A drone carries its antenna on a slim mast that stands on a cover of 1.5 mm laminate, and a hand may knock the mast's head sideways with 50 N, 110 mm up. The cover alone is too soft, so it needs support on its inner face. From the mast's axis, four M3 screws come up from inside at ±20 mm across and 8 mm forward, and at ±12 mm across and 18 mm rearward; the antenna leads pass down the axis through a 10 mm hole. The space is 94 mm wide and runs from a bulkhead 12.5 mm forward, into which the cover is screwed, to other metalwork 28 mm rearward. Dry inside; 200 a year.

The knock is 50 N x 110 mm = 5.5 N m. Front to rear the screws are 26 mm apart, so each of a pair pulls about 106 N on a cover that would flex round it.

I bond a 3 mm plate of phenolic laminate under the cover. Together they are 4.5 mm thick, and three times the thickness is 27 times as stiff in bending. The same material as the cover bonds well to it and moves with it in heat and damp.

The plate is 92 mm wide, nearly the full width, and 38 mm long. It ends 0.5 mm short of the bulkhead, so the load reaches the cover's screws there with almost no bare cover between. Four 3.4 mm holes take the mast's screws, whose heads bear on this plate, and a 10 mm hole continues the cable way. The corners are rounded to 4 mm and the outline is routed.

The part in OpenSCAD (millimetres):

```openscad
// Mast doubler. The origin lies 93 mm rearward of the mast's axis, on the plate's lower face; +y is rearward, +z up toward the cover.

$fn = 96;

CLEAR_3 = 3.4;
MAST_Y = -93;
MAST_CABLE_D = 7;
MAST_SCREW_ROWS = [[20, -8], [12, 18]];
DOUBLER = [92, 38, 3];         // leads a knock on the mast to the cover's screws
DOUBLER_Y = -86;
DOUBLER_R = 4;
eps = 0.01;

MAST_SCREWS = [for (row = MAST_SCREW_ROWS, side = [-1, 1]) [side * row[0], row[1]]];
MAST_HOLES = [for (p = MAST_SCREWS) [p[0], MAST_Y + p[1]]];

module holes(places, d) {
    for (p = places)
        translate([p[0], p[1], -eps])
            cylinder(d = d, h = DOUBLER[2] + 2 * eps);
}

module pad(w, h, r) {
    offset(r = r)
        square([w - 2 * r, h - 2 * r], center = true);
}

difference() {
    translate([0, DOUBLER_Y, 0])
        linear_extrude(height = DOUBLER[2])
            pad(DOUBLER[0], DOUBLER[1], DOUBLER_R);
    holes(MAST_HOLES, CLEAR_3);
    holes([[0, MAST_Y]], MAST_CABLE_D + 3);
}
```
